This part closes the drive end of a servo motor, carries its front bearing and bolts it to the machine; 5,000 are needed a year. Measured from the flange face toward the motor, it meets a machine flange with an 80 j6 spigot 3 mm long and four M6 bolts with washers on a 100 mm circle, a 40 × 7 mm shaft seal at 1 mm, a 40 × 12 mm bearing at 10 mm, and an aluminium housing of 80 mm bore at 19 mm. The 17 mm shaft passes through it, and the shaft's shoulder, on which a pulley seats, lies level with the flange face. Four M5 bolts at (42.5, −25.5) mm and its quarter turns arrive from behind, ending at 11 mm, and an 8 mm wide earth tab with an M4 screw sits at (0, 23.5), 29.5 mm up. It sees 486 N radially at the bearing, 100 N pushing the bearing toward the machine, 11.6 N m, 100 °C and IP54, within 115 mm square.

The shape is shallow and full of pockets, so it is die cast in A380, and the fits, seats and threads are machined. A 4 mm web joins the spigot to the bearing hub, with four ribs behind it. Corner pockets leave a 6.7 mm plate under the bolts' washers. Hollows in the sides and a ring groove in the flange face keep the walls even.

The 40 H7 seat is turned in one line for seal and bearing. A circlip groove in front of the bearing takes the 100 N, and a 3 mm shoulder behind it takes inward pushes. At 100 °C the seat opens about 11 × 10⁻⁶ × 40 × 80 = 0.035 mm over the steel ring, so a groove 1.2 mm deep holds a 1.5 mm O-ring that stops creep.

A 79.94 mm register, 6.5 mm long, centres the housing and carries its O-ring. The M5 threads are 9.5 mm deep, which gives the bolts 8 mm of grip. The earth post has a milled, unpainted slot 8.2 mm wide that keeps the tab from turning.

The model, in CadQuery:

```python
"""Flange shield."""

from math import cos, radians, sin, tan
import cadquery as cq

STOCK = 0.5  # on cast faces that are machined
DRAFT_OUT, DRAFT_IN, CAST_R = 1.0, 2.5, 0.8
LEAD_IN = 0.5
TAP_DRILL = {3: 2.5, 4: 3.3, 5: 4.2}
DRILL_POINT = 140
FLANGE_W, FLANGE_CORNER_D, FLANGE_L, FLANGE_PLATE = 102, 120, 19, 7
SPIGOT_D, SPIGOT_L = 80, 3
BOLT_CIRCLE, BOLT_HOLE, BOLT_SPOT_FACE, BOLT_SEAT = 100, 7, 13, 6.7  # spot faces for washers ISO 7089 M6
POCKET_APEX, POCKET_EDGE, POCKET_R = 25.5, 32.4, 7  # corner pockets for the heads of M6 bolts
FLANGE_CORNER_R, FLANGE_EDGE_R, POCKET_FLOOR_R = 4, 1.2, 2
SPIGOT_BORE, RECESS, FLANGE_WEB = 74, 1, 5  # floor and seal lie behind the shaft's shoulder, so that a pulley seats on that alone
FRONT_HUB_D, FRONT_HUB_END, FRONT_HUB_BORE = 47, 25, 34
FRONT_CREEP_D, FRONT_CREEP_AT = 42.4, 15  # an O-ring in this groove keeps the locating bearing from turning in its warm seat
RIB_W, RIB_L, RIB_TOP, RIB_ANGLE = 2.5, 17, 17, 28  # clear of the thick places by the tie bolts
RELIEF_IN, RELIEF_OUT, RELIEF_DEPTH = 83.5, 91, 3  # ring groove in the flange's face, which evens the walls
CORE_R, CORE_FLOOR, CORE_CORNERS = 42, 6, [(30, -27), (47.5, -18.6), (47.5, 27.8), (30, 23.7)]  # hollows in the four sides
EARTH_R, EARTH_POST, EARTH_TOP = 23.5, (11.5, 8), 31  # a post on the bearing's hub
EARTH_SEAT, EARTH_SLOT, EARTH_THREAD, EARTH_DRILLED = 29.5, 8.2, 7.5, 9  # its milled slot stays bare and clocks the earth tab
REGISTER_D, REGISTER_L, REGISTER_BORE = 79.94, 6.5, 74  # centres the housing
RING_GROOVE_D = 77.6
RING_GROOVE_W = 2
RING_GROOVE_AT = 2.5
BORE_D = 80
TIE_OUT, TIE_ALONG = 42.5, 25.5  # the four M5 tie bolts stand in a pinwheel
TIE_THREAD = 9.5
TIE_DRILLED = 12
FRONT_BEARING = (17, 24.4, 40, 12, 6.7)
FRONT_BEARING_AT = 10
BORE_CLIP = (42.5, 1.75)
CLIP_PLAY = 0.1
FRONT_SEAT_END = FRONT_BEARING_AT + FRONT_BEARING[3]


def polar(radius, angle):
    return radius * cos(radians(angle)), radius * sin(radians(angle))


def pinwheel(x, y):
    return [(x, y), (-y, x), (-x, -y), (y, -x)]


TIE_SPOTS = pinwheel(TIE_OUT, -TIE_ALONG)
BOLT_SPOTS = pinwheel(*polar(BOLT_CIRCLE / 2, 45))


def polygon(points):
    """A sketch of the closed outline through the points."""
    return cq.Sketch().face(cq.Wire.makePolygon([cq.Vector(x, y) for x, y in points], close=True))


def turned(points):
    """A turned shape, from (diameter, z) points; a third number rounds that corner."""
    section = polygon([(d / 2, z) for d, z, *_ in points])
    for d, z, radius in (p for p in points if len(p) == 3):
        section = section.vertices(cq.selectors.NearestToPointSelector((d / 2, z, 0))).fillet(radius).reset()
    return cq.Workplane("XZ").placeSketch(section).revolve(360, (0, 0, 0), (0, 1, 0))


def band(inner, outer, start, end):
    """A plain ring."""
    return turned([(inner, start), (outer, start), (outer, end), (inner, end)])


def slope(length, draft=DRAFT_IN):
    """What draft takes off a diameter over a length."""
    return 2 * length * tan(radians(draft))


def sunk(outline, top, bottom, draft, edge):
    """An outline drawn at z = 0, as a body that narrows downward from top to bottom."""
    shape = cq.Workplane().placeSketch(outline).extrude(top - bottom, taper=draft)
    return shape.faces(">Z").edges().fillet(edge).mirror("XY").translate((0, 0, top))


def quartet(tool):
    """Four copies of a body, turned about the z axis."""
    copies = [tool.val().rotate(cq.Vector(0, 0, 0), cq.Vector(0, 0, 1), angle) for angle in (0, 90, 180, 270)]
    return cq.Workplane(obj=cq.Compound.makeCompound(copies))


def placed(tool, spots, z):
    """Copies of a body at the spots, at height z."""
    return cq.Workplane(obj=cq.Compound.makeCompound([tool.val().translate(cq.Vector(x, y, z)) for x, y in spots]))


def tapped_hole(size, thread, drilled):
    """A blind tapped hole from z = 0 down."""
    core = TAP_DRILL[size]
    tip = drilled + core / 2 / tan(radians(DRILL_POINT / 2))
    return turned([(0, 0), (size, 0), (size, -thread), (core, -thread), (core, -drilled), (0, -tip)])


def register_cut(face, way):
    """What the lathe takes off a shield's seat, register and O-ring groove; way: +1 if the register points to +z."""
    steps = [(FLANGE_CORNER_D + 2, 0), (REGISTER_D, 0), (REGISTER_D, RING_GROOVE_AT), (RING_GROOVE_D, RING_GROOVE_AT),
             (RING_GROOVE_D, RING_GROOVE_AT + RING_GROOVE_W), (REGISTER_D, RING_GROOVE_AT + RING_GROOVE_W),
             (REGISTER_D, REGISTER_L - LEAD_IN), (REGISTER_D - 4 * LEAD_IN, REGISTER_L + LEAD_IN), (FLANGE_CORNER_D + 2, REGISTER_L + LEAD_IN)]
    return turned([(d, face + way * z) for d, z in steps])


def edges_at(part, z):
    """The edges that lie flat at that height."""
    return part.edges().filter(lambda edge: all(abs(edge.positionAt(t).z - z) < 1e-3 for t in (0, 0.4, 1)))


def seams(part, tool):
    """The edges where the faces of an added or removed body run into the rest of the part."""
    skin = cq.Compound.makeCompound(tool.faces().vals())
    rims = cq.Compound.makeCompound(tool.edges().vals())

    def is_seam(edge):
        point = cq.Vertex.makeVertex(*edge.positionAt(0.4).toTuple())
        return skin.distance(point) < 1e-3 < rims.distance(point)

    return part.edges().filter(is_seam)


def flange_casting():
    """The flange shield as it leaves the die, which parts at the flange's face."""
    front, back, tip = -STOCK, FLANGE_L + STOCK, FLANGE_L + REGISTER_L
    apex, edge = cq.Vector(POCKET_APEX, POCKET_APEX), cq.Vector(FLANGE_W / 2, POCKET_EDGE)
    far = edge + (edge - apex) * 0.5
    pocket = polygon([(POCKET_APEX, POCKET_APEX), (far.x, far.y), (far.y, far.x)]).vertices("<X").fillet(POCKET_R)
    # the four corners, without the start of the circle at y = 0
    hollow = (
        polygon(CORE_CORNERS)
        .circle(CORE_R, mode="s")
        .vertices("<X or >>X[1] or >X")
        .fillet(1.5)
    )
    outline = (
        cq.Sketch()
        .rect(FLANGE_W, FLANGE_W)
        .circle(FLANGE_CORNER_D / 2, mode="i")
        .vertices()
        .fillet(FLANGE_CORNER_R)
    )
    shield = cq.Workplane(origin=(0, 0, front)).placeSketch(outline).extrude(back - front, taper=DRAFT_OUT)
    # corner pockets, and hollows in the sides between them
    pockets = quartet(sunk(pocket, back, FLANGE_PLATE, DRAFT_OUT, POCKET_FLOOR_R))
    shield = shield.cut(pockets)
    shield = seams(shield, pockets).add(edges_at(shield, back)).fillet(FLANGE_EDGE_R)
    shield = shield.cut(quartet(sunk(hollow, back, CORE_FLOOR, 2, CAST_R)))
    # spigot and register
    spigot, register = SPIGOT_D + 2 * STOCK, BORE_D + 2 * STOCK
    shield = shield.union(turned([(0, -SPIGOT_L), (spigot, -SPIGOT_L), (spigot + slope(SPIGOT_L), front, CAST_R),
                                  (spigot + 2.2, front), (spigot + 2.2, 0), (0, 0)]))
    shield = shield.union(turned([(0, FLANGE_L), (register + 2.5, FLANGE_L), (register + 2.5, back),
                                  (register + slope(REGISTER_L), back, CAST_R), (register, tip), (0, tip)]))
    shield = shield.cut(turned([(RELIEF_IN, front), (RELIEF_OUT, front), (RELIEF_OUT - 0.7, RELIEF_DEPTH, CAST_R),
                                (RELIEF_IN + 0.7, RELIEF_DEPTH, CAST_R)]))
    # the hollow between hub and wall
    shield = shield.cut(turned([(0, FRONT_HUB_END), (FRONT_HUB_D, FRONT_HUB_END),
                                (FRONT_HUB_D + slope(FRONT_HUB_END - FLANGE_WEB, 1.5), FLANGE_WEB, 1.5),
                                (REGISTER_BORE - slope(tip - FLANGE_WEB, 2), FLANGE_WEB, 1.5), (REGISTER_BORE, tip), (0, tip)]))
    # ribs and the post of the earth screw
    ribs = (
        cq.Workplane(origin=(0, 0, FLANGE_WEB))
        .polarArray((FRONT_HUB_D + REGISTER_BORE) / 4, RIB_ANGLE, 360, 4)
        .rect(RIB_L, RIB_W + slope(RIB_TOP - FLANGE_WEB))
        .extrude(RIB_TOP - FLANGE_WEB, taper=DRAFT_IN)
    )
    shield = seams(shield.union(ribs), ribs).fillet(CAST_R)
    post = (
        cq.Workplane(origin=(0, EARTH_R, FLANGE_WEB))
        .slot2D(*[size + slope(EARTH_TOP - FLANGE_WEB, 1.5) for size in EARTH_POST])
        .extrude(EARTH_TOP - FLANGE_WEB, taper=1.5)
    )
    shield = seams(shield.union(post), post).fillet(CAST_R)
    # cored bore and leads for the drills
    seat, floor, neck = FRONT_BEARING[2] - 2 * STOCK, FRONT_SEAT_END - STOCK, FRONT_HUB_BORE - 2 * STOCK
    shield = shield.cut(turned([(0, -SPIGOT_L), (SPIGOT_BORE + slope(SPIGOT_L, 10), -SPIGOT_L), (SPIGOT_BORE, RECESS, CAST_R), (seat, RECESS),
                                (seat - slope(floor - RECESS, 1.5), floor, CAST_R), (neck, floor),
                                (neck - slope(FRONT_HUB_END - floor), FRONT_HUB_END), (0, FRONT_HUB_END)]))
    for spots, z, d, depth in ((TIE_SPOTS, back, TAP_DRILL[5] - 0.3, TIE_DRILLED), ([(0, EARTH_R)], EARTH_TOP, TAP_DRILL[4] - 0.3, EARTH_DRILLED),
                               (BOLT_SPOTS, FLANGE_PLATE, BOLT_HOLE - STOCK, FLANGE_PLATE + STOCK)):
        lead = cq.Workplane(obj=cq.Solid.makeCone((d - slope(depth)) / 2, d / 2, depth))
        shield = shield.cut(placed(lead, spots, z - depth))
    return shield


seat, (groove, clip) = FRONT_BEARING[2], BORE_CLIP
shield = flange_casting()
# flange face and spigot
shield = shield.cut(turned([(SPIGOT_D - 2 * LEAD_IN, -SPIGOT_L), (SPIGOT_D, LEAD_IN - SPIGOT_L),
                            (SPIGOT_D, 0), (FLANGE_CORNER_D + 2, 0), (FLANGE_CORNER_D + 2, -SPIGOT_L)]))
# seat of seal and bearing, with the grooves of circlip and O-ring
shield = shield.cut(turned([(0, RECESS), (seat + 2 * LEAD_IN, RECESS), (seat, RECESS + LEAD_IN), (seat, FRONT_SEAT_END), (FRONT_HUB_BORE, FRONT_SEAT_END),
                            (FRONT_HUB_BORE, FRONT_HUB_END), (0, FRONT_HUB_END)]))
shield = shield.cut(band(0, groove, FRONT_BEARING_AT - clip - CLIP_PLAY, FRONT_BEARING_AT))
shield = shield.cut(band(0, FRONT_CREEP_D, FRONT_CREEP_AT, FRONT_CREEP_AT + RING_GROOVE_W))
shield = shield.cut(register_cut(FLANGE_L, 1))
shield = (
    shield.copyWorkplane(cq.Workplane(origin=(0, 0, FLANGE_L)))
    .pushPoints(BOLT_SPOTS)
    .cboreHole(BOLT_HOLE, BOLT_SPOT_FACE, FLANGE_L - BOLT_SEAT, depth=FLANGE_L)
)
shield = shield.cut(placed(tapped_hole(5, TIE_THREAD, TIE_DRILLED), TIE_SPOTS, FLANGE_L))
shield = shield.cut(
    cq.Workplane(origin=(0, EARTH_R, EARTH_SEAT))
    .box(EARTH_SLOT, 2 * EARTH_POST[1], EARTH_TOP - EARTH_SEAT, centered=(True, True, False))
)
shield = shield.cut(placed(tapped_hole(4, EARTH_THREAD, EARTH_DRILLED), [(0, EARTH_R)], EARTH_SEAT))

result = shield
```
